In either of a wire stripper's two mirrored feed units this block carries the upper roller and rises 7 mm; 1,000 are needed a year. With x from the roller's axis, y back from the front plate's face and z up from 1 mm below the wire, the shaft runs at z 11.5 in two 19 mm flanged bearings seated at y 12 and 44, and 8 × 8 mm bushes run on 6 mm pins at x ±14.5, y 35. A 12 mm spring at x 0, y 35 presses down at z 28 with 104 N at the widest gap, the wire pushes back at y −38, and a lifting plate is held at x ±10, y 18.5, z 30; a post begins at x 20, a bridge at z 72, and a 14 mm screw head along x stays at y 16.5, z 54; dry workshop.

Spring and wire push 73 mm apart, so the block wants to tip: 104 × 0.073 = 7.6 N·m. The guides take that, so the block is 65 mm tall with a bush at each end of both bores. Their centres are 57 mm apart, so each bush carries 7.6 / 0.057 / 2 = 67 N, or 67 / (6 × 8) = 1.4 N/mm².

The spring stands in a 36.5 mm deep pocket in line with the pins, so it adds no tipping itself.

Above z 39 the front is cut back to y 25, which leaves 1.5 mm to the screw head. At the bottom a boss 24 mm wide brings the front bearing forward, closer to the roller. Two M4 threads in the front face take the piece that lifts the block.

The top is at z 64.5, so at full lift it stands at z 71.5, 0.5 mm under the bridge. A block up to z 65 would rise to z 72, where the bridge begins, and could strike it before the lift is complete.

Everything is symmetrical about the roller's axis, so one part serves both units. I mill it from 6061 bar, which keeps the moving mass low.

The part in OpenSCAD (millimetres):

```openscad
// Roller slide. Moving roller block

$fn = 96;

PITCH = 0.7;  // M4
LEAD_IN = 0.3;
ROLLER_D = 24;
LOWER_Z = -13;
LEAST_GAP = 0.5;
UPPER_Z = LOWER_Z + ROLLER_D + LEAST_GAP;
BLOCK_FRONT = 18.5;
BLOCK_BACK = 44;
BLOCK_HALF_W = 19.5;
SEAT_FRONT = 12;
SEAT_HALF_W = 12;
SEAT_R = 6;
SLIDE_BOTTOM = -0.5;
SLIDE_STEP = 39;
SLIDE_TOP = 64.5;  // 0.5 under the bridge at full lift
SLIDE_NECK_Y = 25;
GUIDE_X = 14.5;
GUIDE_Y = 35;
GUIDE_BUSH_D = 8;
GUIDES = [[-GUIDE_X, GUIDE_Y], [GUIDE_X, GUIDE_Y]];
SPRING_FLOOR = 28;
SPRING_POCKET_D = 13;
LIFTER_SCREWS = [[-10, 30], [10, 30]];
ROLLER_SEAT_D = 19;  // outside diameter of the F6800
eps = 0.01;

// The plane of x and z at this y; it faces the operator.
module across(y) {
    translate([0, y, 0]) rotate([90, 0, 0]) children();
}

module level(z) {
    translate([0, 0, z]) children();
}

// Holes down from the plane z = 0.
module drill(points, d, depth) {
    for (p = points)
        translate([p[0], p[1], -depth]) cylinder(d = d, h = depth + eps);
}

// Blind threads, with the tap drill two pitches deeper.
module tap(points, d, depth) {
    drill(points, d, depth);
    drill(points, d - PITCH, depth + 2 * PITCH);
}

// Reamed or bored through, with a lead-in at each end.
module bore(points, d, length) {
    r = d / 2;
    mouth_r = r + LEAD_IN + eps;
    for (p = points)
        translate(p) rotate_extrude()
            polygon([
                [0, eps], [mouth_r, eps], [r, -LEAD_IN],
                [r, LEAD_IN - length], [mouth_r, -length - eps], [0, -length - eps]
            ]);
}

module block() {
    rotate([90, 0, 90])
        linear_extrude(2 * BLOCK_HALF_W, center = true)
            polygon([
                [BLOCK_FRONT, SLIDE_BOTTOM], [BLOCK_BACK, SLIDE_BOTTOM],
                [BLOCK_BACK, SLIDE_TOP], [SLIDE_NECK_Y, SLIDE_TOP],
                [SLIDE_NECK_Y, SLIDE_STEP], [BLOCK_FRONT, SLIDE_STEP]
            ]);
}

module boss() {
    across(BLOCK_FRONT + eps)
        linear_extrude(BLOCK_FRONT - SEAT_FRONT + eps)
            hull() {
                translate([-SEAT_HALF_W, SLIDE_BOTTOM]) square([2 * SEAT_HALF_W, SEAT_R]);
                for (side = [1, -1])
                    translate([side * (SEAT_HALF_W - SEAT_R), UPPER_Z + SEAT_HALF_W - SEAT_R])
                        circle(SEAT_R);
            }
}

difference() {
    union() {
        block();
        boss();
    }
    across(SEAT_FRONT) bore([[0, UPPER_Z]], ROLLER_SEAT_D, BLOCK_BACK - SEAT_FRONT);  // for two bearings F6800
    level(SLIDE_TOP) bore(GUIDES, GUIDE_BUSH_D, SLIDE_TOP - SLIDE_BOTTOM);
    level(SLIDE_TOP) drill([[0, GUIDE_Y]], SPRING_POCKET_D, SLIDE_TOP - SPRING_FLOOR);
    across(BLOCK_FRONT) tap(LIFTER_SCREWS, 4, 9.5);
}
```
